The electronics bay of a drone is a tub closed by a deck, and this part seals the joint against rain and dust to IP54.

Seen from above, with the datum at the middle, the joint's outline is 170 x 204 mm with 22 mm corners. The tub's wall is 2 mm thick. Ten screws rise from outside through the tub's edge into the deck: at (±48, ±96.5), (±77, ±78) and (±79, 0). At each of them the tub has a round stop, 5.2 mm across and 0.8 mm high, that the deck rests on. The stop stands on a boss 7 mm across, and the deck has a land as wide above it. Service staff open the joint now and then, and the seal should stay in place on the tub. We need 200 a year.

Screws up to 96 mm apart can't press a hard seal evenly on plastic edges, so this one is soft: closed-cell silicone foam, 1.2 mm thick, squeezed to the 0.8 mm of the stops. An adhesive back keeps it on the tub.

It follows the outline with a band 3.5 mm wide, which covers the 2 mm wall and leaves 1.5 mm inside it for misplacement.

The screw holes open to the outside, and lie wholly or mostly inward of the band. Each therefore has an ear 10.6 mm across, which closes the way from screw to bay. Its 5.3 mm hole clears the stop by 0.05 mm all round. Boss and deck squeeze only a ring 0.85 mm wide round this hole; the rest of the ear hangs free and lends the ring strength. At the narrowest place, 2.85 mm of foam remains between a hole and the outer edge.

One laser-cut piece has no joints, and needs no die at this number.

The part in CadQuery (millimetres):

```python
"""Bay gasket."""

import cadquery as cq


def corners(x, y):
    return [(x, y), (-x, y), (-x, -y), (x, -y)]


GASKET_T = 1.2
BAY_W = 170
BAY_L = 204
BAY_R = 22
BAY_SCREWS = [*corners(48, 96.5), *corners(77, 78), (79, 0), (-79, 0)]


def posts(spots, d, z0, z1):
    """Round bosses, d across."""
    return cq.Workplane("XY", origin=(0, 0, z0)).pushPoints(spots).circle(d / 2).extrude(z1 - z0)


def slab(w, l, r, z0, z1):
    """A block with round corners, w x l."""
    return cq.Workplane("XY", origin=(0, 0, z0)).rect(w, l).extrude(z1 - z0).edges("|Z").fillet(r)


gasket = (
    slab(BAY_W, BAY_L, BAY_R, 0, GASKET_T)
    .cut(slab(BAY_W - 7, BAY_L - 7, BAY_R - 3.5, 0, GASKET_T))
    .union(posts(BAY_SCREWS, 10.6, 0, GASKET_T))
    .cut(posts(BAY_SCREWS, 5.3, 0, GASKET_T))
)

result = gasket
```
